- Takes charging current from a dock into a robotic mower: 42 V, up to 3 A. Two per mower, 80,000 a year.
- Datum: axis of an M4 bolt where it leaves a flat, upright mounting face. The bolt clamps the contact to this face, and carries its current to a cable lug inside the mower.
- Two nibs on the face, 5 mm above the bolt, leave 12.4 mm between them to keep the contact upright.
- The dock's level tongue comes straight toward the face and ends 28 mm from it. Its live top surface lies 12 ± 1 mm above the bolt's axis.
- The contact must press down on that surface and survive daily docking for years.
- The mower's bumper can come within 41 mm of the face.
- Rain, wet grass and fertiliser reach it.

A leaf spring bent from one strip gives contact and spring in a single piece. Phosphor bronze conducts well enough for 3 A and stays springy. At 80,000 a year a progressive die pierces, bends and parts it, and 5 µm of nickel protects it.

The strip is 12 mm wide and 0.76 mm thick. From the bolted foot a leaf stands out 30 mm from the face, its underside 10.2 mm above the bolt's axis. The tongue therefore lifts it by 0.8 to 2.8 mm.

Taken as a 28 mm cantilever, it presses with about 5 to 18 N. Bending stress at the largest lift is about 440 MPa, so the strip must be in spring temper.

The last 10 mm is bent up by 30°, so the tongue runs in under it instead of butting against its end. The tip ends 39 mm from the face, inside the 41 mm limit. Its corners are rounded to 3 mm.

CAD program (CadQuery, mm):

```python
"""Charging contact. The foot lies on z = 0 with the bolt's hole on the origin; +z points out from the mounting face, and +x is up in the mower."""

import math
import cadquery as cq

CONTACT_T = 0.76


def slope(degrees):
    return math.tan(math.radians(degrees))


def polar(r, degrees, at=(0, 0)):
    return at[0] + r * math.cos(math.radians(degrees)), at[1] + r * math.sin(math.radians(degrees))


CONTACT_W, CONTACT_FOOT, CONTACT_RISE, CONTACT_REACH, CONTACT_BEND = 12, 9, 11, 30, 2.4
CONTACT_LEAD, CONTACT_LEAD_ANGLE = 10, 30  # the tip is bent up, so that the dock's tongue runs in under the leaf and lifts it

t, r, knee = CONTACT_T, CONTACT_BEND, (CONTACT_RISE, CONTACT_REACH)
tip = polar(CONTACT_LEAD, 90 - CONTACT_LEAD_ANGLE, knee)
under_tip, under_knee = polar(t, 180 - CONTACT_LEAD_ANGLE, tip), (CONTACT_RISE - t, CONTACT_REACH + t * slope(CONTACT_LEAD_ANGLE / 2))

# how far the knee's arcs reach from their corners
reach, under_reach = r * slope(CONTACT_LEAD_ANGLE / 2), (r + t) * slope(CONTACT_LEAD_ANGLE / 2)

contact = (
    cq.Workplane("XZ")
    .moveTo(-CONTACT_FOOT, 0)
    .lineTo(CONTACT_RISE - r - t, 0)
    .tangentArcPoint((CONTACT_RISE, r + t), relative=False)
    .lineTo(CONTACT_RISE, CONTACT_REACH - reach)
    .tangentArcPoint(polar(reach, 90 - CONTACT_LEAD_ANGLE, knee), relative=False)
    .lineTo(*tip)
    .lineTo(*under_tip)
    .lineTo(*polar(under_reach, 90 - CONTACT_LEAD_ANGLE, under_knee))
    .tangentArcPoint((under_knee[0], under_knee[1] - under_reach), relative=False)
    .lineTo(CONTACT_RISE - t, r + t)
    .tangentArcPoint((CONTACT_RISE - t - r, t), relative=False)
    .lineTo(-CONTACT_FOOT, t)
    .close()
    .extrude(CONTACT_W / 2, both=True)
)

# round the corners of the foot and of the tip
contact = contact.edges().filter(lambda edge: abs(edge.Length() - t) < 0.01).fillet(3)
contact = contact.cut(cq.Workplane("XY").circle(2.2).extrude(2.5, both=True))

result = contact
```
